Each end of a painted chest of drawers is a frame with a thin panel in it. This part is the frame's bottom member: it ties the front post to the rear post, holds the panel's lower edge, and sits on the base.

The posts' faces are 354 mm apart. Taking z from the rail's underside, the panel is 6 mm thick, stands on the rail's centre plane, and has its lower edge at z = 71. The posts' own panel grooves start at z = 67, and the rail must hide their ends. Thickness is limited to 24 mm by the posts. The base is 25 mm thick, and two 4 × 40 wood screws come up through it on the centre plane, 100 mm either side of mid-length.

A 267 N push from front to rear at the chest's top is shared by its two ends, 134 N each. Indoor use. Quantity: 4,000 a year.

Beech holds dowels and screws well and takes paint, so the rail is sawn from it, 354 long, 80 high and 22 thick. At that height its upper edge stands 13 mm above the start of the posts' grooves and covers them.

A groove along the top, 6.2 mm wide and 10 deep, takes the panel with 1 mm of room below it. The lips are 7.9 mm thick. With the panel glued in, the frame cannot lozenge easily: 134 N over 354 × 6 mm of panel is a shear of only 0.06 MPa.

Each end has two 8 mm dowel holes, 16 mm deep, at z = 20 and 52. The upper one ends 14 mm below the groove. Spacing them 32 mm apart keeps the rail from twisting on the post.

The base screws stand 15 mm into the rail, so the underside has two 2.8 mm pilots of that depth. The long edges are eased to 1.5 mm.

CAD program (CadQuery, mm):

```python
"""Lower side rail."""

import cadquery as cq

CASE_D = 450
FRONT_POST_D, REAR_POST_D = 40, 56
EDGE_R = 1.5  # eased edges, which mark the seams of the frame
REAR_POST_Y = CASE_D - REAR_POST_D
SIDE_L = REAR_POST_Y - FRONT_POST_D
SIDE_Y = FRONT_POST_D + SIDE_L / 2
SIDE_RAIL_T = 22
SIDE_RAIL_H = 80
PANEL_T = 6
PANEL_GROOVE = 10
FIT, ROOM = 0.2, 1  # play across a glued joint, and at a panel's edge
BOARD_T = 25
DOWEL_D = 8
DOWEL_L = 30
UPRIGHT_SPREAD = 32
DOWEL_DEEP = DOWEL_L / 2 + ROOM
SIDE_DOWEL_Z = 36  # middle of a side rail's pair, from its outer edge
BASE_SCREW_LENGTH, BASE_SCREW_PILOT = 40, 2.8
SIDE_FIX_SPREAD = 200  # between the two screws from the base


def pair(middle, spread):
    return [middle - spread / 2, middle + spread / 2]


SIDE_FIX_Y = pair(SIDE_Y, SIDE_FIX_SPREAD)

fixing_d = BASE_SCREW_PILOT
fixing_deep = BASE_SCREW_LENGTH - BOARD_T

rail = (
    cq.Workplane("XY")
    .box(SIDE_RAIL_T, SIDE_L, SIDE_RAIL_H, centered=(True, True, False))
    .edges("|Y")
    .fillet(EDGE_R)
)
groove = (
    cq.Workplane("XY", origin=(0, 0, SIDE_RAIL_H - PANEL_GROOVE))
    .box(PANEL_T + FIT, SIDE_L, 2 * PANEL_GROOVE, centered=(True, True, False))
)
rail = rail.cut(groove)

for end in ("<Y", ">Y"):
    rail = (
        rail.faces(end)
        .workplane(origin=(0, 0, 0))
        .pushPoints([(0, z) for z in pair(SIDE_DOWEL_Z, UPRIGHT_SPREAD)])
        .hole(DOWEL_D, DOWEL_DEEP)
    )

fixings = (
    cq.Workplane("XY")
    .pushPoints([(0, y - SIDE_Y) for y in SIDE_FIX_Y])
    .circle(fixing_d / 2)
    .extrude(fixing_deep)
)

result = rail.cut(fixings)
```
